Design the rear shell of a toy's solar panel case. Datum: the middle of the cells' face, z towards the sun.

The panel is 75 × 75 × 1.6 mm, with solder pads at x 0, y ±20 on its back. A front frame holds it from above. The frame is 94 mm square with R16 corners and 1.2 mm walls, and its rim lies at z -6.3. Its four bosses end at that rim, at x ±40.6, y ±23, with pilots for ST2.2 × 6.5 screws.

The case goes on four upright pegs at x ±32, y ±32, which stand on faces at z -18. They are 7.6 mm long and 6.58 mm over two arms, parallel for the first 2.6 mm and then tapered by 1.2 degrees a side. A child pushes it on at 10 to 20 N a peg.

Two 1 mm leads leave rearward; a tug must not reach the pads. Outdoors in dry sun. 200,000 a year.

The shell has to join three things at different heights: frame, panel and pegs. I mould it in ABS as a shallow pan with a 1 mm wall, from the frame's rim at z -6.3 to z -9.6.

Four sockets hang from it down to z -18. Their parallel land of 6.55 mm starts 0.3 mm inside the mouth and is 2.6 mm long, where the pegs are parallel too. Deeper in, the socket tapers with the peg, so it draws from a two-plate mould.

Eight ribs, two on each side, reach up under the panel's edge and press it against the frame. Their outer ends fit inside the frame's wall and set it in place. Screw heads sink into four wells, and the screws then enter the frame's bosses by 5.3 mm.

The leads leave by a 4 mm hole in the middle. Each first takes a turn round a hollow 5 mm post, which takes most of a tug: at a friction of 0.3, one turn still lets e^(-0.3 × 2π) = 15% through to the pad. So each lead must be wound twice round its post, which is high enough for it; that leaves 2%.

CAD program (CadQuery, mm):

```python
"""Panel back."""

import math
import cadquery as cq

WALL = 1.2
RIB = 1.0  # at its tip
DRAFT = 0.6  # degrees
GRIP_DRAFT = 1.2  # beside the land of a peg, socket or bearing
PLAY = 0.1
LEAD_IN = 0.3
CUBE = 11  # across a connector's flats
TUBE_D = 8.8
SHORT_TUBE = 21
STEP = SHORT_TUBE + CUBE  # from node to node on a short tube
GRIP_LAND = 2.6  # pegs and sockets along a mould's pull are parallel for this length
STIFF_SOCKET = 6.55  # 0.03 less than over a peg's tight arms: 10 to 20 N a peg
CLEAR_D = 2.5
WELL_D = 4.5  # round a sunk head
FRAME_W = 94
FRAME_R = 16
FRAME_SEAM = -6.3
BACK_Z = -9.6
BACK_EDGE = 2.2
RACK_DROP = 23.5  # from the cells to the rack's middle plane
FRAME_SCREWS = [(x, y) for x in (-40.6, 40.6) for y in (-23, 23)]
PANEL_SOCKETS = [(x, y) for x in (-STEP, STEP) for y in (-STEP, STEP)]
PANEL_LEAD_HOLE = 4
LEAD_POSTS = [(0, -9), (0, 9)]  # each lead is wound twice round one, so that a tug spares its pad
LEAD_POST_D = 5
PANEL_W = 75
PANEL_T = 1.6
LEAN = math.tan(math.radians(DRAFT))
GRIP_LEAN = math.tan(math.radians(GRIP_DRAFT))


def post(places, d, tip, root, lean=LEAN):
    """Round bosses or cored holes along z: d across at the tip, wider by their draft at the root."""
    length = abs(root - tip)
    way = cq.Vector(0, 0, 1 if root > tip else -1)
    cone = cq.Solid.makeCone(d / 2, d / 2 + lean * length, length, cq.Vector(0, 0, tip), way)
    return cq.Workplane("XY").pushPoints(places).eachpoint(lambda loc: cone.moved(loc))


def bore(places, d, start, end):
    """Plain holes along z."""
    return cq.Workplane("XY", origin=(0, 0, start)).pushPoints(places).circle(d / 2).extrude(end - start)


def back_body(inset=0):
    """The outside of the back from its rim to its floor; with an inset, the room in it."""
    width = FRAME_W - 2 * inset
    outline = cq.Sketch().rect(width, width).vertices().fillet(FRAME_R - inset)
    return (
        cq.Workplane("YX", origin=(0, 0, FRAME_SEAM))
        .placeSketch(outline)
        .extrude(FRAME_SEAM - BACK_Z - inset, taper=DRAFT)
        .faces("<Z")
        .edges()
        .fillet(BACK_EDGE - inset)
    )


floor, wall, mouth = BACK_Z + RIB, FRAME_W / 2 - WALL, CUBE / 2 - RACK_DROP

# bears the panel and sets the frame on the back
rib_h = -PANEL_T - BACK_Z
rib = (
    cq.Workplane("XY", origin=(FRAME_W / 2 - 10, 0, BACK_Z))
    .rect(25 + 2 * LEAN * rib_h, RIB + 2 * LEAN * rib_h)
    .extrude(rib_h, taper=DRAFT)
)
support = (
    cq.Workplane("XZ")
    .polyline([
        (30, floor - 0.3),
        (wall - 0.5, floor - 0.3),
        (wall + 0.6, FRAME_SEAM - 1),
        (wall + 0.6, FRAME_SEAM),
        (wall - PLAY, FRAME_SEAM),
        (wall - LEAD_IN, FRAME_SEAM + 2),
        (PANEL_W / 2 + 2, FRAME_SEAM + 2),
        (PANEL_W / 2 - 0.2, -PANEL_T),
        (33, -PANEL_T),
    ])
    .close()
    .extrude(RIB, both=True)
    .intersect(rib)
)

body = back_body().cut(back_body(RIB))
for angle in range(0, 360, 90):
    for y in (-14, 14):
        body = body.union(support.translate((0, y, 0)).rotate((0, 0, 0), (0, 0, 1), angle))

# sockets for pegs, with a parallel land that grips, draft beyond it and a lead-in
last = mouth + LEAD_IN + GRIP_LAND
body = (
    body.union(post(PANEL_SOCKETS, TUBE_D, mouth, BACK_Z))
    .cut(bore(PANEL_SOCKETS, STIFF_SOCKET, mouth, last))
    .cut(post(PANEL_SOCKETS, STIFF_SOCKET - 2 * GRIP_LEAN * (BACK_Z - last), BACK_Z, last, GRIP_LEAN))
    .cut(post(PANEL_SOCKETS, STIFF_SOCKET - 0.1, mouth + LEAD_IN + 0.1, mouth, 1))
)

body = (
    body.union(post(FRAME_SCREWS, WELL_D + 2 * RIB + 0.2, FRAME_SEAM, floor))
    .cut(post(FRAME_SCREWS, WELL_D + 0.1, FRAME_SEAM - WALL, BACK_Z))
    .cut(bore(FRAME_SCREWS, CLEAR_D, FRAME_SEAM - WALL, FRAME_SEAM))
    .cut(bore([(0, 0)], PANEL_LEAD_HOLE, BACK_Z, floor))
    .union(post(LEAD_POSTS, LEAD_POST_D, -PANEL_T - 2 * PLAY, floor))
    .cut(post(LEAD_POSTS, LEAD_POST_D - 2 * RIB - 0.1, floor, -PANEL_T))
)

result = body
```
